Holds the six AA cells of a toy car on its deck. Datum: the middle of its floor's underside, X right, Y forward.

- Cells: up to 14.5 x 50.5, lying along X, 15 apart, alternately turned, the front one with its plus at the left. A child changes them by hand; they stay in when the car is upside down.
- Contacts on the end walls: 2 mm rivets on each cell's axis, springs of 7 N. Link plates have a 1.6 mm notch between cells, ending 2.45 below the rivets. Two tags, tails 3.6 wide, go down through the floor at the left, first and last cell.
- Deck: holes for M2.5 at X ±20, Y -17.8 and 37.5. Flat keys up to 3.2 thick lie on it, with 6.6 holes round the rear pair, and must be locked. A brace's tabs, 3 thick, stand up to 3.2 out of it at Y -32.8, from X ±24 outward.
- Two 1.5 mm leads to be gripped at X -26.3 and -23.3, Y 25.7.
- Room: X ±34, forward to Y 48.
- A child leans on it with 50 N. 3,000 a year.

I mould it in PP, because the catches have to bend at every change of cells. The tray is 57.5 x 92.8 x 15 mm, with walls and floor of 1.4 to 1.5 mm.

Six springs push the end walls apart with 6 x 7 = 42 N. Five dividers run the full length between the cells and tie the walls together. The link plates sit astride them, which lines up their rivet holes.

Over each end of a divider stands a springy finger with a 1.4 mm head, and the front and rear walls have a tongue with a 0.8 mm lip. The cells snap in under these.

A cell put in backwards still touches both contacts, is charged by the other five, and can leak or burst. So each cell's place has a + and a − in the floor, 5 mm across and sunk 0.3 mm, at X ±12: the front cell's + at the left, the next one's at the right, and so on.

Four feet, 6 mm across and 3.3 high, carry the load to the deck and keep the floor off the keys. The rear two drop into the keys' holes and lock them. A rib with notches 1.3 mm high pinches the 1.5 mm leads. Windows in walls and floor let the mould's steel form the undersides of catches and lips.

CAD program (build123d, mm):

```python
"""Battery tray. The underside of its floor lies on Z = 0."""

from build123d import *

UP = (Align.CENTER, Align.CENTER, Align.MIN)
DOWN = (Align.CENTER, Align.CENTER, Align.MAX)
SIDES = (-1, 1)  # left, right
DRAFT = 1
SHEET = 3
PLAY = 0.3  # between keys of nominal thickness and the tray's floor
SLOT = SHEET + PLAY
M25_CLOSE = 2.7
UNDER_Z = 46  # underside of the deck, above the ground
DECK_Z = UNDER_Z + SHEET
KEY_Y = 2.5
RUN = 0.2  # play of the tags' tails in their slots
CELL_D = 14.3
CELL_PITCH = 15
CELLS = 6
TRAY_W, TRAY_L, TRAY_H, TRAY_Y = 57.5, 92.8, 15, 20.3
TRAY_END, TRAY_WALL, TRAY_FLOOR = 1.4, 1.5, 1.4
TRAY_Z = DECK_Z + SLOT  # the tray stands on its feet, over the keys and the brace
TRAY_SIDE_H, TRAY_CLIP_W = 11, 16
FOOT_D = 6
FEET = [(s * 20, y) for y in (KEY_Y, 57.8) for s in SIDES]
CELL_Z = TRAY_FLOOR + CELL_D / 2
ROWS = [((CELLS - 1) / 2 - k) * CELL_PITCH for k in range(CELLS)]  # from the front
CONTACT_X = TRAY_W / 2 - TRAY_END
DIVIDERS = [y - CELL_PITCH / 2 for y in ROWS[:-1]]
DIVIDER_T, DIVIDER_TOP = 1.4, CELL_Z - 2.5  # ribs that tie the end walls together, as high as the largest cells allow
CATCH_Z = CELL_Z + 3.5  # underside of what the cells snap under
CATCH_L, CATCH_HEAD, CATCH_NECK = 6, 2, 0.8  # a springy finger over each end of a divider
CLIP_LIP = 0.8  # on the tongues of the front and rear walls
TAIL_HALF = 1.8
RIVET_HOLE = 2.1
RIVET_RECESS = 0.4
PLUS_SIDE = [SIDES[k % 2] for k in range(CELLS)]  # every other cell is turned round
MARK_X, MARK_L, MARK_W, MARK_DEPTH = 12, 5, 1, 0.3  # + and - in the floor under each cell
LEAD_D = 1.5
GRIP_Y, GRIP_XS, GRIP_SQUEEZE = 46, (-26.3, -23.3), 0.2  # a rib under the tray pinches the red and the black lead on the deck


def tray_room():
    with BuildPart() as room:
        with BuildSketch(Plane.XY.offset(TRAY_H)):
            RectangleRounded(2 * CONTACT_X + 0.2, TRAY_L - 2 * TRAY_WALL, 0.8)
        extrude(amount=TRAY_H - TRAY_FLOOR, dir=(0, 0, -1), taper=DRAFT / 2)
    return room.part


def tray_notches():
    """Finger notches, either side of a tongue in the front and rear walls."""
    inner, outer = TRAY_CLIP_W / 2, CONTACT_X - 3
    with BuildPart() as notches:
        with BuildSketch(Plane.XZ):
            Polygon((inner + 0.7, TRAY_SIDE_H), (outer - 0.7, TRAY_SIDE_H), (outer, TRAY_H), (inner, TRAY_H), align=None)
            mirror(about=Plane.YZ)
        extrude(amount=TRAY_L, both=True)
    return notches.part


def catch_windows():
    """The way of the steel that reaches through the end walls, between each divider and its catch."""
    with BuildPart() as windows:
        with Locations(*[(s * (CONTACT_X - CATCH_L / 2 + 1), y, DIVIDER_TOP) for s in SIDES for y in DIVIDERS]):
            Box(CATCH_L + 2, DIVIDER_T, CATCH_Z - DIVIDER_TOP, align=UP)
    return windows.part


def lip_windows():
    """The way of the steel that reaches through the floor, under the tongues' lips."""
    wall = TRAY_L / 2 - TRAY_WALL
    with BuildPart() as windows:
        with BuildSketch(Plane.YZ):
            Polygon((wall - 2, 0), (wall + 0.1, 0), (wall - 0.02, CATCH_Z), (wall - 1.2, CATCH_Z), align=None)
            mirror(about=Plane.YZ)
        extrude(amount=TRAY_CLIP_W / 2, both=True)
    return windows.part


def cell_catch():
    """It stands out from an end wall toward -X, and its head overhangs the cells on both sides."""
    head, neck = DIVIDER_T / 2, CATCH_NECK / 2
    with BuildPart() as catch:
        with Locations((0.5, 0, CATCH_Z)):
            Box(CATCH_L + 0.5, CATCH_NECK, TRAY_H - CATCH_Z, align=(Align.MAX, Align.CENTER, Align.MIN))
        with BuildSketch(Plane.YZ.offset(-CATCH_L)):
            Polygon((-head, CATCH_Z), (head, CATCH_Z), (head, CATCH_Z + 0.5), (neck, TRAY_H), (-neck, TRAY_H), (-head, CATCH_Z + 0.5), align=None)
        extrude(amount=CATCH_HEAD)
    return catch.part


def contact_place(side, y):
    """On the inside of an end wall: Z into the tray, X along the wall."""
    return Plane((side * CONTACT_X, y, CELL_Z), x_dir=(0, -side, 0), z_dir=(-side, 0, 0)).location


feet = [(x, y - TRAY_Y) for x, y in FEET]
wall, foot_h = TRAY_L / 2 - TRAY_WALL, TRAY_Z - DECK_Z
with BuildPart() as tray:
    with BuildSketch(Plane.XY.offset(TRAY_H)):
        RectangleRounded(TRAY_W + 0.12, TRAY_L, 2)
    extrude(amount=TRAY_H, dir=(0, 0, -1), taper=DRAFT / 2)
    add(tray_room(), mode=Mode.SUBTRACT)
    add(tray_notches(), mode=Mode.SUBTRACT)
    with BuildSketch(Plane.XY.offset(DIVIDER_TOP)):
        with Locations(*[(0, y) for y in DIVIDERS]):
            Rectangle(2 * CONTACT_X + TRAY_END, DIVIDER_T)
    extrude(amount=DIVIDER_TOP - TRAY_FLOOR, dir=(0, 0, -1), taper=-DRAFT / 2)
    with Locations(*[Location((s * CONTACT_X, y, 0), (0, 0, 90 - 90 * s)) for s in SIDES for y in DIVIDERS]):
        add(cell_catch())
    with BuildSketch(Plane.YZ):  # lips, with a lead-in
        Polygon((wall - CLIP_LIP, CATCH_Z), (wall + 0.5, CATCH_Z), (wall + 0.5, TRAY_H), (wall - CLIP_LIP / 2, TRAY_H), (wall - CLIP_LIP, CATCH_Z + 1), align=None)
        mirror(about=Plane.YZ)
    extrude(amount=TRAY_CLIP_W / 2, both=True)
    add([catch_windows(), lip_windows()], mode=Mode.SUBTRACT)
    with Locations(*feet):
        Cone(FOOT_D / 2 - 0.1, FOOT_D / 2, foot_h, align=DOWN)
    with BuildSketch():  # cord grip
        with Locations((sum(GRIP_XS) / 2, GRIP_Y - TRAY_Y)):
            Rectangle(GRIP_XS[1] - GRIP_XS[0] + LEAD_D + 2 * TRAY_END - 1, TRAY_END)
    extrude(amount=foot_h, dir=(0, 0, -1), taper=DRAFT)
    with Locations(*[(x, GRIP_Y - TRAY_Y, -foot_h) for x in GRIP_XS]):
        Box(LEAD_D, 2 * TRAY_END, LEAD_D - GRIP_SQUEEZE, align=UP, mode=Mode.SUBTRACT)
    with Locations(*[(x, y, TRAY_FLOOR) for x, y in feet]):
        CounterSinkHole(M25_CLOSE / 2, 2.8, depth=5, counter_sink_angle=90)
    with Locations(*[contact_place(s, y) for s in SIDES for y in ROWS]):
        Cylinder(RIVET_HOLE / 2, 3 * TRAY_END, mode=Mode.SUBTRACT)
        with Locations((0, 0, RIVET_RECESS - TRAY_END)):
            Cylinder(2.5, 1, align=DOWN, mode=Mode.SUBTRACT)
    with Locations(*[(-CONTACT_X, y, 0) for y in (ROWS[0], ROWS[-1])]):  # slots that locate the tags, whose eyes lie under the floor
        Box(1, 2 * TAIL_HALF + RUN, TRAY_FLOOR, align=(Align.MIN, Align.CENTER, Align.MIN), mode=Mode.SUBTRACT)
    with BuildSketch(Plane.XY.offset(TRAY_FLOOR)):  # polarity marks: a bar at both ends, crossed at the plus
        with Locations(*[(s * MARK_X, y) for s in SIDES for y in ROWS]):
            Rectangle(MARK_L, MARK_W)
        with Locations(*[(s * MARK_X, y) for s, y in zip(PLUS_SIDE, ROWS)]):
            Rectangle(MARK_W, MARK_L)
    extrude(amount=MARK_DEPTH, dir=(0, 0, -1), mode=Mode.SUBTRACT)

result = tray.part
```
